One piece inside a switch box's cover does two interlocking jobs. Shutting the cover must free the switch, and switching on must lock the cover. Coordinates: x from the box's load end, y from its lower wall, z from its back wall, cover shut.
- The cover's inner face is at z 122; it swings about x -6, z 126.
- A sprung lever pivots at x 369, z 26. Its edge, at y 3 to 15.8, rests at x 343, z 102. Shutting the cover must push it to x 375, z 106.
- A steel bar, 30 mm wide, swings about x 312, z 15, with its inner face at 98 mm radius. Switched off, its near edge is at x 313; switched on, it reaches x 354. It is flat from y 10 upward.
- A hand may pull the locked cover's free edge, 513 mm from the axis, with 130 N.
- Dry indoor use, 1,500 a year.

Both jobs happen in one plane, so a single 3 mm plate does them, with a foot folded at right angles for spot welding to the cover. It is laser cut from S355 and painted with the cover.

One edge is a ramp, about 40 degrees off the closing direction. Its tip reaches the resting lever at x 337, 6 mm to its near side, and the slope then turns the lever 23 degrees.

The opposite edge is a lip under the bar's path. It follows a radius of about 97 mm round the bar's pivot, so the bar slides over it with just over 1 mm to spare. The lip starts at x 316.5, only 3 mm from the bar's off position, so the cover locks early in the stroke.

A 130 N pull becomes 130 x 513 / 323 = 206 N at the lip's tip. It bends the 11.2 x 3 mm neck on a 44 mm arm: 206 x 44 / 63 = 144 MPa, two fifths of S355's yield.

CAD program (CadQuery, mm):

```python
"""Cover hook. As the cover shuts, its ramp turns the sprung lever aside; switching on brings the steel bar over its lip.

Sketched in the brief's x and z: y here is the brief's z. z here runs down from the brief's y 11,
so the plate fills y 11 to 14 and the foot reaches up to y 41.
"""

from math import sqrt
import cadquery as cq

DEPTH = 122
PLATE = 3
HOOK_XS = (316.5, 357, 383)
RAMP_TIP = (330, 52)


def outline(*points):
    """A plate below z = 0 through (x, y) or (x, y, corner radius)."""
    plate = cq.Workplane("XY").polyline([p[:2] for p in points]).close().extrude(-PLATE)
    for x, y, r in (p for p in points if len(p) == 3):
        corner = cq.selectors.NearestToPointSelector((x, y, -PLATE / 2))
        plate = plate.edges("|Z").edges(corner).fillet(r)
    return plate


def flange(x0, x1, y, t, leg):
    """A flange folded down from the plate's edge at y, its leg reaching to z = -leg."""
    s = sqrt(0.5)
    return (
        cq.Workplane("YZ", origin=(x0, 0, 0))
        .moveTo(y, 0)
        .threePointArc((y + 2 * t * s, -2 * t + 2 * t * s), (y + 2 * t, -2 * t))
        .lineTo(y + 2 * t, -leg)
        .lineTo(y + t, -leg)
        .lineTo(y + t, -2 * t)
        .threePointArc((y + t * s, -2 * t + t * s), (y, -t))
        .close()
        .extrude(x1 - x0)
        .edges("|Y")
        .fillet(3)
    )


t, (tip, root, end), edge = PLATE, HOOK_XS, DEPTH - 2 * PLATE
lip = [(root, 100.5, 1.5), (335, 109, 30), (tip, 111.5, 1.5), (tip, 98, 3)]
hook = outline((*RAMP_TIP, 3), (end, edge), (root, edge), *lip)
hook = hook.union(flange(root, end, edge, t, 30))

result = hook
```
